In a robot joint, a motor's circuit board sits behind a brake. Two rows of power transistors on it need a path for their heat to the motor's aluminium end shield. One piece serves each row; with four in an arm, 1,200 are needed a year.

Datum: the shield's face and the joint's axis.

- The brake stands on the shield, 84 mm in diameter and 18 mm high.
- The board's underside is 26.5 mm above the shield. A soft pad, 2 mm thick when free, works at 1.5 mm.
- A row occupies 25 to 45 mm from the axis along the board, and 7 to 25 mm to one side of its centre line.
- The shield has two M3 threads for each piece, 49 mm along, at 11.5 and 20.5 mm to the side.
- The surrounding housing has a 126 mm bore.
- Thermal resistance from pad to shield: 2.5 K/W at most.

The transistors lie over the brake, while the only free shield surface is outside it. The piece is therefore an L: a leg beside the brake and a shelf above it. It is sawn from flat bar and milled in 6061-T6, which conducts well and needs no bending or joining.

It is 25 mm high, so the pad is pressed to exactly 1.5 mm. The shelf is 5 mm thick and passes 2 mm above the brake. The leg is 10 mm thick and starts 44 mm from the axis, outside the brake's 42 mm radius. Both are 18 mm wide, like the row.

Heat flows about 14 mm through the shelf and 22 mm down the leg. With 167 W/m K and the screw holes taken off, that is 0.9 + 0.9 = 1.8 K/W.

Two M3 screws run down through the leg. Their heads sit in counterbores 6 mm deep, which keeps them 4.5 mm from the live board.

CAD program (CadQuery, mm):

```python
"""Heat block. It stands on the end shield and reaches over the brake, to take the heat of a row of transistors.
X runs outward along the board, from the level of the joint's axis. y = 0 is the middle of the row, 16 mm beside the board's centre line;
z = 0 is the top face, under the pad, and the shield's face is at z = -25."""

import cadquery as cq

CLEAR = 3.4
HEAD_D = 5.5  # ISO 4762
posts = 25
BRAKE_PLATE = 1.5  # the brake's friction plate, which the board's standoffs clamp

# under the large board's half bridges
start, leg, end = 24, 44, 54
wide = 18
shelf = 5
pad = 1.5
high = posts + BRAKE_PLATE - pad
sunk = 6

block = (
    cq.Workplane("XZ")
    .polyline([(start, 0), (start, -shelf), (leg, -shelf), (leg, -high), (end, -high), (end, 0)])
    .close()
    .extrude(wide / 2, both=True)
    .faces(">Z")
    .workplane(origin=(0, 0, 0))
    .pushPoints([((leg + end) / 2, side * wide / 4) for side in (-1, 1)])
    .cboreHole(CLEAR, HEAD_D + 0.5, sunk)
)

result = block
```
